The wearer's hand passes through this piece, which hangs under the hand plate of a costume gauntlet and carries a thumb button and a palm light.

Measured from the plate's underside, at the middle of its row of screws; right hand, back of the hand up.
- Plate: 2.2 mm thread-forming screws come down at 9 and 32 mm to each side and reach 5.1 mm deep. A 3.3 mm hole and a matching slot, 2.4 mm deep, lie at 22 mm to each side.
- Hand: 90 x 35 mm, with rounded edges.
- Button: M7 thread, 12 mm deep, 9 mm nut. The thumb finds it 55 to 65 mm out, 45 mm down and 9 mm towards the elbow.
- Palm light: lamp ring 37 mm across under a 40 x 1.5 mm diffuser, shining away from the palm, centred 15.5 mm towards the elbow.
- Leads to both come down the thumb side.
- The palm presses down with 50 N.
- 150 a year.

A closed loop carries the palm's push to the plate at both ends. I print it in ABS on edge, so the layers run round the loop and no layer joint has to carry the pull.

The opening is 95.5 mm wide and 36.5 mm high, between a 5.5 mm top band and a rounded rail. The rail alone, 8 x 4 mm over that span, would see 50 x 95.5 / 4 / 21.3 = 56 MPa. A 2 mm web under it, down to the loop's bottom, makes a deep beam of it.

Four screws hold the band, and two 3 mm pegs place it before they go in.

The button sits in a box on the thumb side, behind a 2 mm panel. The box is open at the back for the nut and has a way for the leads in its top. It takes only the lower thumb-side corner of the opening, where a hand is round.

A 44 mm cup on the bottom holds the lamp ring, with a step for the diffuser and a 6 mm hole for its leads.

The model, in CadQuery:

```python
"""Grip. x towards the thumb, y towards the elbow, z up from the plate's underside; the middle of the row of screws is at (0, -49.5, 0)."""

import cadquery as cq

SIDES = (1, -1)
PLAY, LEAD_IN = 0.3, 0.5
PEG_D, PEG_H = 3, 1.8
SCREW_PILOT = 1.75
GRIP_FRONT, GRIP_DEPTH, GRIP_BAND, GRIP_BOTTOM, GRIP_BAR = -56, 13, 5.5, -70, -42
GRIP_THUMB, GRIP_FAR, GRIP_SHOULDER = 56, -47, 15
GRIP_Y = GRIP_FRONT + GRIP_DEPTH / 2
GRIP_SCREWS = [(s * x, GRIP_Y) for x in (9, 32) for s in SIDES]
GRIP_PEGS = [(s * 22, GRIP_Y) for s in SIDES]
BUTTON, BUTTON_BOX = (59.5, -40.5, -45), (-49, -33, -26)  # the box's front, rear and top
BUTTON_D, BUTTON_L, BUTTON_WALL, BUTTON_NUT = 7, 12, 2, 9  # behind the bezel
PALM, PALM_CUP_D, PALM_CUP_H, PALM_RING_D, PALM_LENS_D, PALM_LENS_T = (0, -34), 44, 9, 37, 40, 1.5
PALM_SEAT = GRIP_BOTTOM + 5.5
PALM_LEAD = (14, -30)


def block(x0, x1, y0, y1, z0, z1):
    return cq.Workplane("XY", origin=(x0, y0, z0)).box(x1 - x0, y1 - y0, z1 - z0, centered=False)


def post(d, at, z0, z1):
    return cq.Workplane("XY", origin=(*at, z0)).circle(d / 2).extrude(z1 - z0)


def bore(d, mouth, end):
    """A hole with a lead-in at its mouth."""
    way = cq.Vector(*end) - cq.Vector(*mouth)
    hole = cq.Workplane(cq.Plane(origin=mouth, normal=way)).circle(d / 2).extrude(way.Length)
    lead_in = cq.Solid.makeCone(d / 2 + LEAD_IN, d / 2, LEAD_IN, cq.Vector(*mouth), way)
    return hole.union(cq.Workplane(obj=lead_in))


def across(y):
    """The plane across the arm at y; sketches on it are drawn in x and z."""
    return cq.Workplane("XZ", origin=(0, y, 0))


def along(x):
    """The plane along the arm at x; sketches on it are drawn in y and z."""
    return cq.Workplane("YZ", origin=(x, 0, 0))


def prism(plane, points, length, radius=0):
    outline = cq.Sketch().polygon([*points, points[0]])
    if radius:
        outline = outline.vertices().fillet(radius)
    return plane.placeSketch(outline).extrude(length)


x, y, z = BUTTON
front, rear, top = BUTTON_BOX
inner, back = GRIP_THUMB - 4, GRIP_FRONT + GRIP_DEPTH

loop = [(GRIP_FAR, GRIP_BOTTOM), (GRIP_THUMB, GRIP_BOTTOM), (GRIP_THUMB, -GRIP_SHOULDER), (GRIP_THUMB - GRIP_SHOULDER, 0), (GRIP_FAR, 0)]
hand = [(GRIP_FAR + 3.5, GRIP_BOTTOM + 3.5), (inner, GRIP_BOTTOM + 3.5), (inner, -GRIP_SHOULDER - 1.8), (GRIP_THUMB - GRIP_SHOULDER, -GRIP_BAND), (GRIP_FAR + 3.5, -GRIP_BAND)]
grip = (
    prism(across(GRIP_FRONT), loop, -GRIP_DEPTH, 6)
    .cut(prism(across(GRIP_FRONT), hand, -GRIP_DEPTH, 3))
    .faces("|Y")
    .edges()
    .chamfer(0.8)
)

# The palm bears on a rail; a web closes the loop beneath it
rail = [(back - 8, GRIP_BAR), (back, GRIP_BAR), (back, GRIP_BAR - 4), (back - 8, GRIP_BAR - 4)]
grip = grip.union(block(GRIP_FAR + 1, inner + 1, back - 2, back, GRIP_BOTTOM + 3, GRIP_BAR - 2))
grip = grip.union(prism(along(GRIP_FAR + 1), rail, inner - GRIP_FAR, 1.5))

# Button box on the thumb side, open at the back, with the leads' way in its top
box = [(front, GRIP_BOTTOM), (rear, GRIP_BOTTOM), (rear, top), (front, top)]
tail, shoulder = x - BUTTON_L - 2, z + BUTTON_D / 2 + 0.6
housing = [(tail - 1.6, GRIP_BOTTOM), (inner, GRIP_BOTTOM), (inner, shoulder + 8.8), (tail - 1.6, shoulder + 0.7)]
room = [(tail, GRIP_BOTTOM + 3), (x - BUTTON_WALL, GRIP_BOTTOM + 3), (x - BUTTON_WALL, shoulder + 5.3), (tail + 5.3, shoulder + 5.3), (tail, shoulder)]
grip = (
    grip.union(prism(along(x), box, inner - x, 2))
    .union(prism(across(front), housing, front - rear))
    .cut(prism(across(rear), room, rear - y + BUTTON_NUT / 2 + 0.2))
    .cut(block(inner + 1.2, x - 1.4, y - 5, y + 5, shoulder + 5, top))
    .cut(bore(BUTTON_D + PLAY, (x, y, z), (x - BUTTON_WALL, y, z)))
)

# Cup for the palm light
grip = (
    grip.union(post(PALM_CUP_D, PALM, GRIP_BOTTOM, GRIP_BOTTOM + PALM_CUP_H))
    .cut(bore(PALM_LENS_D + PLAY, (*PALM, GRIP_BOTTOM), (*PALM, GRIP_BOTTOM + PALM_LENS_T)))
    .cut(post(PALM_RING_D + 0.6, PALM, GRIP_BOTTOM, PALM_SEAT))
    .cut(post(6, PALM_LEAD, PALM_SEAT, GRIP_BOTTOM + PALM_CUP_H))
)

screws = cq.Workplane("XY").pushPoints(GRIP_SCREWS).circle(SCREW_PILOT / 2).extrude(-GRIP_BAND)
pegs = cq.Workplane("XY").pushPoints(GRIP_PEGS).circle(PEG_D / 2).extrude(PEG_H).faces(">Z").edges().chamfer(LEAD_IN)
grip = grip.cut(screws).union(pegs)

result = grip
```
